- Job: the floor on which a drone's battery pack is strapped down, on top of a moulded plastic tank.
- Datum: the plate's middle, on the tank's face, z up.
- Tank: M4 threads at (±70, ±100). The tank's size scatters by about 1 %. The screws have flanged heads, 9.4 mm across and 2.2 high.
- Pack: soft case, 200 × 258 mm, 5.6 kg, on a thin pad. It slides in along y and must not rub on a screw.
- Straps: two, 20 mm wide, round pack and plate at y = ±40. The tank has channels below them.
- Room: a wall 136 mm ahead of the middle, and 120 mm to each side.
- Load: twice the pack's weight in a hard landing, 110 N.
- Spray mist. Every gram is carried in flight.
- 300 a year.

The tank carries the plate from below, so 110 N hardly bends it. What matters is the tank's scatter, smooth screws and low mass. Phenolic sheet of 4 mm, routed to shape, needs no tool and doesn't corrode.

The screws lie on a diagonal of 244 mm, where 1 % is 2.4 mm. Each therefore has a slot of 9 × 6 mm that points at the plate's middle, the way the tank shrinks, and gives an M4 screw 5 mm of travel.

Round each slot is a recess 15 mm wide and 2.4 deep. The 2.2 mm head lies below the face, and still fits at either end of its slot. Under the head 1.6 mm of sheet remain.

Three windows of 90 × 50 mm take out over a quarter of the area. The 30 mm bars between them lie at y = ±40, where the straps pull. At 196 × 250 mm, the plate stays just inside the pack's outline.

CAD program (build123d, mm):

```python
"""Battery plate."""

import math
from build123d import *

INSERT_CLEAR = 6  # width of the slots over the tank's threads, under flanged screws: the tank's shrinkage scatters by 1 %
TRAY, TRAY_T, TRAY_SCREWS, TRAY_WINDOW = (196, 250), 4, (140, 200), (90, 50)
TRAY_CORNER = 16
WINDOW_CORNER = 10
TRAY_SLOT, RECESS_D, RECESS_DEPTH = 9, 15, 2.4  # the recesses keep the screws' heads under the plate's face
STRAP_PITCH = 80


def grid(across, along):
    return [(i * across / 2, j * along / 2) for i in (1, -1) for j in (1, -1)]


def tray_outline():
    with BuildSketch() as plan:
        RectangleRounded(*TRAY, TRAY_CORNER)
        with GridLocations(0, STRAP_PITCH, 1, 3):
            RectangleRounded(*TRAY_WINDOW, WINDOW_CORNER, mode=Mode.SUBTRACT)
    return plan.sketch


TRAY_SLOTS = [Location((x, y), math.degrees(math.atan2(y, x))) for x, y in grid(*TRAY_SCREWS)]

with BuildPart() as plate:
    extrude(tray_outline(), amount=TRAY_T)
    with BuildSketch():
        with Locations(*TRAY_SLOTS):
            SlotOverall(TRAY_SLOT, INSERT_CLEAR)
    extrude(amount=TRAY_T, mode=Mode.SUBTRACT)
    with Locations(*[(x, y, TRAY_T) for x, y in grid(*TRAY_SCREWS)]):
        Hole(RECESS_D / 2, RECESS_DEPTH)

result = plate.part
```
